- Rearmost piece of a quadcopter: holds a satellite positioning module with a clear view of the sky, and the control receiver.
- Datum: midway between two M2 screws, 8 mm apart, on the tail's back face. This face leans 13.4 degrees aft, and the screws stand 3.5 mm out of it.
- The tail's top slopes down aft at 15.5 degrees and meets the face 18 mm above the datum; the cap should continue it.
- Leads with small four-way plugs come through the face, 5 mm above the datum, in a way 5.6 × 3.8 mm.
- Module: 18 × 18 × 4.5 mm, 4.9 g. Receiver: 11 × 11 × 3 mm, with an antenna 3.5 mm high on one face.
- The receiver must lie at least 10 mm aft of the datum, away from the battery leads.
- Room: 40 mm aft.
- 400 a year; knocks in backward falls.

Radio passes through nylon, and at 400 a year sintered PA12 avoids a mould for the hollow shape.

Module and receiver lie back to back in one pocket, 18.4 mm square and open below. The module goes in first, up against a 1 mm rim with four small lips; the opening above it shows the antenna to the sky. Glue in the 0.2 mm gap round it holds it. The receiver is stuck under it with its antenna downward, about level with the lower edges of the cap's sides. The receiver starts about 15 mm aft of the datum.

The side walls beside the module are about 1.4 to 2 mm thick and unbroken, but the bevels along the cap's lower sides thin them to about 0.5 mm at the module's lower aft corners. The solid front part takes two 3 mm holes, 4.5 mm deep, for threaded inserts, since M2 threads cut in nylon would wear. The lead way runs over them into the pocket.

The cap ends 31 mm aft. Nylon is stiff, so a hard backward fall may crack it.

CAD program (CadQuery, mm):

```python
"""Tail cap. Seat of the positioning module and the receiver, which go in from below.

+Y points aft and +Z up; the brief's datum lies at (0, 80.2, 22).
"""

import math
import cadquery as cq

INSERT_M2 = (3, 3)
SEAM_W = 0.4
TAIL_BACK = [(84.5, 40), (79, 17)]
TAIL_SLOPE, PLUG_AT = 15.5, (0, 79.3, 41.4)
CAP_SIDE = [(79, 18.5), (79, 42), (111.5, 42), (111.5, 32.4), (110.2, 24.4), (90, 21.5), (84.5, 18)]
CAP_PLAN = [(11.3, 79), (11.3, 90), (10.5, 111.5)]
CAP_FACET, CAP_FACET_DEPTH = [(11.5, 5.4), (5.5, 11.9), (9.6, 11.9), (11.5, 13.8)], 5.5  # on the top face; it runs out to a point on the flank
CAP_CHINES = {78: [(6.5, 16), (12, 16), (12, 21)], 112: [(4.5, 22), (12, 22), (12, 32)]}
CAP_SCREW = (4, 22)
LEAD_RISE, LEAD_W, LEAD_H = 5, 5.6, 3.8  # way over the screws for two leads with four-way JST SH plugs
CAP_VENT = [(7.2, 8.3), (4.8, 10.7)]
GPS_W = 18
GPS_ALONG = 22.3
GPS_DROP = 1
GPS_R = 1
GPS_LIP = [(-4.2, 9.3), (-3.2, 7.8), (3.2, 7.8), (4.2, 9.3)]
CAP_SLOT = (12, 1.5, 29)


def outline(plane, points):
    """A polygon on a plane."""
    return cq.Workplane(plane).polyline(points).close()


def whole(half):
    """A half outline and its mirror image in the first coordinate."""
    return [*half, *((-a, b) for a, b in reversed(half) if a)]


def rounded_square(width, radius):
    return cq.Sketch().rect(width, width).vertices().fillet(radius)


def pyramid(base, point):
    """A solid from a polygon to a point."""
    rims = [base, *([a, b, point] for a, b in zip(base, base[1:] + base[:1]))]
    faces = [cq.Face.makeFromWires(cq.Wire.makePolygon(rim, close=True)) for rim in rims]
    return cq.Workplane(obj=cq.Solid.makeSolid(cq.Shell.makeShell(faces)))


slope = math.radians(TAIL_SLOPE)
TAIL_FACE = cq.Plane(PLUG_AT, (1, 0, 0), (0, math.sin(slope), math.cos(slope)))
TAIL_BACK_ANGLE = math.atan2(TAIL_BACK[0][0] - TAIL_BACK[1][0], TAIL_BACK[0][1] - TAIL_BACK[1][1])
TAIL_BACK_FACE = cq.Plane(
    (0, TAIL_BACK[1][0] + (CAP_SCREW[1] - TAIL_BACK[1][1]) * math.tan(TAIL_BACK_ANGLE), CAP_SCREW[1]),
    (1, 0, 0),
    (0, -math.cos(TAIL_BACK_ANGLE), math.sin(TAIL_BACK_ANGLE)),
)


def behind_tail():
    """Side outline of all that lies behind the tail housing's back face."""
    (y1, z1), (y0, z0) = TAIL_BACK
    return [(2 * y1 - y0, 2 * z1 - z0), (y0, z0), (120, z0), (120, 2 * z1 - z0)]


cap = (
    cq.Workplane("XY", origin=(0, 0, 17))
    .polyline(whole(CAP_PLAN))
    .close()
    .extrude(25)
    .intersect(outline("YZ", CAP_SIDE).extrude(15, both=True))
    .intersect(outline("YZ", behind_tail()).extrude(15, both=True))
    .cut(cq.Workplane(TAIL_FACE).rect(100, 100).extrude(30))
    .edges("|X")
    .edges(">Z")
    .chamfer(2 * SEAM_W)
)

chine = cq.Workplane(
    obj=cq.Solid.makeLoft(
        [
            cq.Wire.makePolygon([cq.Vector(x, y, z) for x, z in points], close=True)
            for y, points in CAP_CHINES.items()
        ],
        True,
    )
)
facet = pyramid(
    [TAIL_FACE.toWorldCoords((x, y, 0)) for x, y in CAP_FACET],
    TAIL_FACE.toWorldCoords((CAP_FACET[0][0], CAP_FACET[1][1], -CAP_FACET_DEPTH)),
)
for tool in (chine, facet):
    cap = cap.cut(tool).cut(tool.mirror("YZ"))

seat = cq.Plane(TAIL_FACE.toWorldCoords((0, GPS_ALONG, 0)), TAIL_FACE.xDir, TAIL_FACE.zDir)
opening = cq.Workplane(seat).placeSketch(rounded_square(GPS_W - 0.6, GPS_R)).extrude(-GPS_DROP)
for angle in (0, 90, 180, 270):
    opening = opening.cut(outline(seat.rotated((0, 0, angle)), GPS_LIP).extrude(-GPS_DROP))
pocket = (
    cq.Workplane(seat)
    .workplane(offset=-GPS_DROP)
    .placeSketch(rounded_square(GPS_W + 0.4, 0.6))
    .extrude(-20)
)
vent = outline(TAIL_FACE, whole(CAP_VENT)).extrude(-1.2)
slot = cq.Workplane("XZ", origin=(0, 112, CAP_SLOT[2])).slot2D(*CAP_SLOT[:2]).extrude(5)
screws = (
    cq.Workplane(TAIL_BACK_FACE)
    .pushPoints([(CAP_SCREW[0], 0), (-CAP_SCREW[0], 0)])
    .circle(INSERT_M2[0] / 2)
    .extrude(-4.5)
)
leads = cq.Workplane(TAIL_BACK_FACE).center(0, LEAD_RISE).rect(LEAD_W, LEAD_H).extrude(-10)

result = cap.cut(opening).cut(pocket).cut(vent).cut(slot).cut(screws).cut(leads)
```
